Two pumps under a spraying drone's HDPE tank must draw 24 L/min between them through one strainer that can be pulled out for cleaning. From the point where the pumps' common axis (x) crosses the strainer's (y forward, z up, mm), the tank's underside lies at z 41.6, falling 1.5° toward the front, with a 25 mm outlet above y 36; the pumps screw on from both sides, end up with their outlets to the rear and 15° above level, and seal at x ±43.7, the strainer's cap at y -62, all three on 44 mm necks with a 4 mm lead. The strainer is 28 mm across and 84 long with a 37.6 mm collar, each pump weighs about 0.7 kg, the liquids are farm chemicals, and 40,000 sets are built a year.

All liquid has to cross the mesh before it reaches either pump. So the riser from the tank opens into the strainer's far end, and both pumps draw from the space round the mesh. The strainer's tip sits in a bore that narrows from 28.6 mm, at most 0.3 mm clear, so that little dirt gets past the mesh.

The material is HDPE because the riser is welded to the tank. Injection moulding forms the whole junction: three slides make the two ports and the barrel, and a core makes the riser. Every bore therefore tapers toward its inner end.

The riser is 38 mm outside at its foot. Its draft leaves 37.1 mm outside and 31.9 mm inside at the weld, a wall of 2.6 mm. At 24 L/min the flow there is only 0.5 m/s, so suction loss stays small. Its top is cut to the tank's slope.

The necks keep about 3 mm of wall or more at the mouth and carry one and a half turns of moulded thread, so no port needs machining. The strainer's collar sinks 2 mm into its neck, under the cap.

CAD program (CadQuery, mm):

```python
"""Pump manifold. Welded under the tank. The riser opens into the end of the strainer; both pumps draw from the room round its mesh."""

import math
import cadquery as cq

DRAFT = 1
CAST_DRAFT = 1.5
TANK_PARTING = 50
TANK_BOTTOM = 276
THREAD_LEAD = 4
THREAD_H = 0.9
THREAD_BASE = 1.7
THREAD_TOP = 0.6
THREAD_START = 8
NECK_TAPER = 0.2
PUMP_AT, PUMP_START, PORT_D, PORT_L, PORT_GASKET = (0, -12, 236), 33, 44, 12, 1.3
RISER_Y = 36
RISER_D = 38
MESH_D = 28
MESH_COLLAR = 38
MESH_SINK = 2
PORT_END = PUMP_START + PORT_L - PORT_GASKET
STRAINER_END = 62
PUMP_OUTLET_RISE = 15
X, Y, Z = cq.Vector(1, 0, 0), cq.Vector(0, 1, 0), cq.Vector(0, 0, 1)
ORIGIN = cq.Vector(0, 0, 0)


def tan(degrees):
    return math.tan(math.radians(degrees))


def rod(at, along, d, length, draft=0):
    if draft:
        return cq.Solid.makeCone(d / 2, d / 2 - length * tan(draft), length, at, along)
    return cq.Solid.makeCylinder(d / 2, length, at, along)


def neck_thread(d):
    """One and a half turns of a moulded right-hand thread, on a neck whose mouth is at z = 0."""
    r = d / 2
    flank = (THREAD_BASE - THREAD_TOP) / 2 / THREAD_H
    root = THREAD_BASE / 2 + 0.4 * flank
    crest = THREAD_TOP / 2
    return (
        cq.Workplane("XZ")
        .polyline([(r - 0.4, root), (r + THREAD_H, crest), (r + THREAD_H, -crest), (r - 0.4, -root)])
        .close()
        .sweep(cq.Wire.makeHelix(THREAD_LEAD, 1.5 * THREAD_LEAD, r), isFrenet=True)
        .translate((0, 0, -THREAD_START))
        .val()
    )


def port_axes(side):
    """Of a port's thread, timed so that a pump screwed home has its outlet to the rear, 15 degrees above level."""
    return cq.Plane(X * (side * PORT_END + THREAD_LEAD * PUMP_OUTLET_RISE / 360), Y * -1, X * side)


def barrel_axes():
    return cq.Plane(Y * -STRAINER_END, X, Y * -1)


def manifold_bores():
    """Cores of the pump ports, the strainer's barrel with its seat, and the riser."""
    bore = PORT_D - 7
    return [
        rod(X * PORT_END, X * -1, bore, PORT_END, DRAFT),
        rod(X * -PORT_END, X, bore, PORT_END, DRAFT),
        rod(Y * -STRAINER_END, Y, bore - 2, STRAINER_END, DRAFT),
        rod(ORIGIN, Y, MESH_D + 0.6, RISER_Y, 0.55),
        rod(Y * -STRAINER_END, Y, MESH_COLLAR, MESH_SINK, DRAFT),
        rod(cq.Vector(0, RISER_Y, 45), Z * -1, RISER_D - 6, 60, 0.6),
    ]


manifold = (
    cq.Workplane(obj=rod(X * (PORT_L - PORT_END), X, PORT_D, 2 * (PORT_END - PORT_L)))
    .union(rod(ORIGIN, Y * -1, PORT_D - 2, STRAINER_END - PORT_L))
)
for along, end in ((X, PORT_END), (X * -1, PORT_END), (Y * -1, STRAINER_END)):
    manifold = manifold.union(rod(along * (end - PORT_L), along, PORT_D, PORT_L, NECK_TAPER))
manifold = (
    manifold
    .union(rod(ORIGIN, Y, MESH_D + 6.5, RISER_Y))
    .union(rod(Y * RISER_Y, Z, RISER_D, 45, 0.6))
    .union(rod(Y * RISER_Y, Z * -1, RISER_D, 18, 0.6))
    .union(rod(Y * RISER_Y, Y, 10, RISER_D / 2 + 0.3))
)

thread = neck_thread(PORT_D)
for at in (port_axes(1), port_axes(-1), barrel_axes()):
    manifold = manifold.union(thread.moved(cq.Location(at)))

# On the tank's bottom over the pumps, z into the tank.
seat_z = TANK_BOTTOM + (TANK_PARTING - PUMP_AT[1]) * tan(CAST_DRAFT) - PUMP_AT[2]
seat = cq.Plane(origin=(0, 0, seat_z), xDir=(1, 0, 0), normal=(0, tan(CAST_DRAFT), 1))
manifold = manifold.cut(cq.Workplane(seat).rect(300, 300).extrude(100))

for bore in manifold_bores():
    manifold = manifold.cut(bore)

result = manifold
```
